Close the open ends of a drone's landing skids, so that mud and water stay out and the tube's edge cannot cut people or truck beds. The skid is an aluminium tube, 20 mm outside and 18 mm inside. A foam sleeve of 34 mm diameter surrounds it and ends flush with it. Measured inward from the tube's end, the bore is free for 175 mm. The part is pushed in by hand and must stay there through landings, dragging over ground and daily hosing, from -20 to 50 °C. Each craft has four such ends, which makes 12,000 a year.

Only its own grip can hold this part, so it is rubber and larger than its hole. The spigot is 19.2 mm across in an 18 mm bore, 0.6 mm tight on each side, and 14 mm long. Its last 2 mm narrow to 17.2 mm to find the tube.

The grip has to outlast tolerances and cold. The moulded spigot may come out 0.25 mm small and the tube's bore 0.2 mm large, and at -20 °C the rubber shrinks about 0.1 mm more than the tube. That is 0.55 mm in all. A spigot of 18.4 mm would be only 0.4 mm larger than the bore, so some plugs would be loose and fall out. At 19.2 mm it is 1.2 mm larger. The worst pair then still has 0.65 mm across the diameter, and with soapy water the plug still goes in by hand.

A blind core of 10 to 11 mm runs up the middle. It leaves a wall of about 4.4 mm that can yield as the plug goes in, where a solid spigot would be hard to push.

The head is 30 mm across and 5 mm thick. It covers the tube's edge and most of the foam's end, yet stays inside the foam's 34 mm, so the foam still touches the ground first. Its rim slopes to 24 mm so that it does not catch.

EPDM stands weather and water. The round shape is compression moulded with a plain core.

The model, in FreeCAD:

```python
"""Skid plug."""

import FreeCAD as App
import Part
from FreeCAD import Vector

GEAR_D = 20
GEAR_WALL = 1


def turned(points):
    """Revolves an outline of (radius, height)."""
    outline = [Vector(r, 0, h) for r, h in points]
    face = Part.Face(Part.makePolygon(outline + outline[:1]))
    return face.revolve(Vector(0, 0, 0), Vector(0, 0, 1), 360)


r = GEAR_D / 2 - GEAR_WALL + 0.6  # tight enough for a small plug in a wide tube, in the cold
plug = turned([(0, 1.5), (5, 1.5), (5.5, -14), (r - 1, -14), (r, -12), (r, 0), (15, 0), (14.8, 3), (12, 5), (0, 5)])

result = plug
Part.show(result)
```
